Our tester's removable drive has an open milled frame full of wiring. It needs a cover on its four long sides that keeps dust out and carries the drive in the body.

In mm, x runs from the frame's front, y from the middle, z from the work. The frame is 109 long and 19.6 wide, from z = 1.9 to 25.5, with 0.4 chamfers on its long edges. M2 threads in its top stand at (10, 7.2) and (103.5, 4.8). End plates, 23 wide and 27 high from z = 0, close both ends and must seat on the frame. The cover must stay inside their outline.

Two pins hold the docked drive at x = 17.5 and 93.5. Each has a 7.5 collar with its underside at z = 26.7, then a neck 3.2 across and 1.08 long, then a 5 mm head. To undock, the drive moves 5.5 forward and drops. One pin may carry 8 N; vertical play should be about 0.08. We make 1,500 a year.

The cover has the same section all along, so it is cut from an extruded 6063 profile, a closed sleeve with no seam for dust. It slides over the wired frame and is anodised black.

Sides and bottom are 1 mm thick. The sleeve is 22 mm wide and starts at z = 0.5, so the end plates stand proud and it stays off the work. At 108.7 mm it is 0.15 mm short at each end, and the plates seat on the frame.

The top, 1.4 mm thick, takes the countersinks of two M2 screws, which draw it down on the frame. It also leaves 0.2 mm to mill off above and below each keyhole. Extruded walls vary too much for 0.08 mm of play, so both faces are cut from one zero to a land of 1.00 mm.

The slots are 3.3 mm wide and end in round holes of 6.2 mm, 5.5 mm behind the docked pins.

Left open, the keyholes let dust in: each is a gap 10.75 mm long and up to 6.2 mm wide over the works. Docked, the body's roof lies 0.4 mm above the sleeve and shields them from falling dust. Off the body nothing does, so the drive comes with two peel-off tapes, 24 x 18 mm, of polyester film with a removable adhesive. The user sticks them over the keyholes as soon as the drive is out, and peels them off to dock it again. Centred on the keyholes, they reach about 2 mm past the rear screw's countersink. Tapes of 18 x 12 mm would end over it, and only 0.3 mm of metal parts it from the recess milled round the keyhole, so dust could creep in there.

CAD program (CadQuery, mm):

```python
"""Drive case."""

import cadquery as cq

DRIVE_X, DRIVE_L, DRIVE_W, DRIVE_H = 10.5, 115, 23, 27
PLATE_T, CASE_STEP, CASE_WALL, CASE_R, FRAME_PLAY = 3, 0.5, 1, 1.5, 0.2  # end plates and case
CASE_ROOF, CASE_END_GAP = 1.4, 0.15  # its top wall has stock for the keyholes' lands; its ends stay clear of the plates
FRAME_X, FRAME_L = DRIVE_X + PLATE_T, DRIVE_L - 2 * PLATE_T
CASE_INSET = CASE_STEP + CASE_WALL
FRAME_Z = (CASE_INSET + 2 * FRAME_PLAY, DRIVE_H - CASE_INSET)
CASE_W, CASE_TOP = DRIVE_W - 2 * CASE_STEP, FRAME_Z[1] + CASE_ROOF
CASE_OUTSIDE, CASE_INSIDE = (CASE_W, (CASE_STEP, CASE_TOP), CASE_R), (CASE_W - 2 * CASE_WALL, (CASE_INSET, FRAME_Z[1]), CASE_R - CASE_WALL)  # width, limits on z, corner
ROOF_SCREWS = [(10, 7.2), (103.5, 4.8)]
ROOF_HOLE = 2.6
END_SINK = 4.48
DOCK_SLIDE, HOOK_XS, KEYHOLE_W, KEYHOLE_D, KEYHOLE_SPARE = 5.5, (31, 107), 3.3, 6.2, 0.5  # keyhole mount of the drive; HOOK_XS and DRIVE_X count from the body's nose, 13.5 ahead of the frame's front
KEYHOLES = [(x - FRAME_X - KEYHOLE_SPARE, x - FRAME_X + DOCK_SLIDE) for x in HOOK_XS]  # x of the narrow and the round end, from the frame's front; off the body, peel-off tapes close them
LAND_T = 1
LAND_SKIM = 0.2
LAND_OVER_W = 8
LAND_UNDER_W = 6
LAND_Z = (FRAME_Z[1] + LAND_SKIM, FRAME_Z[1] + LAND_SKIM + LAND_T)


def rounded_bar(wide, z, corner):
    return (
        cq.Workplane("YZ", origin=(CASE_END_GAP, 0, sum(z) / 2))
        .rect(wide, z[1] - z[0])
        .extrude(FRAME_L - 2 * CASE_END_GAP)
        .edges("|X")
        .fillet(corner)
    )


case = rounded_bar(*CASE_OUTSIDE).cut(rounded_bar(*CASE_INSIDE))

for wide, z, deep in ((LAND_OVER_W, LAND_Z[1], CASE_ROOF), (LAND_UNDER_W, LAND_Z[0], -LAND_SKIM), (KEYHOLE_W, LAND_Z[0], LAND_T)):
    slots = (  # lands and slots for the hook pins
        cq.Workplane("XY", origin=(0, 0, z))
        .pushPoints([(sum(ends) / 2, 0) for ends in KEYHOLES])
        .slot2D(DOCK_SLIDE + KEYHOLE_SPARE + wide, wide)
        .extrude(deep)
    )
    case = case.cut(slots)

case = (
    case.copyWorkplane(cq.Workplane("XY", origin=(0, 0, CASE_TOP)))
    .pushPoints([(u, 0) for _, u in KEYHOLES])
    .hole(KEYHOLE_D, CASE_ROOF)
    .pushPoints(ROOF_SCREWS)
    .cskHole(ROOF_HOLE, END_SINK, 90, CASE_ROOF)  # ISO 10642 M2
)

result = case
```
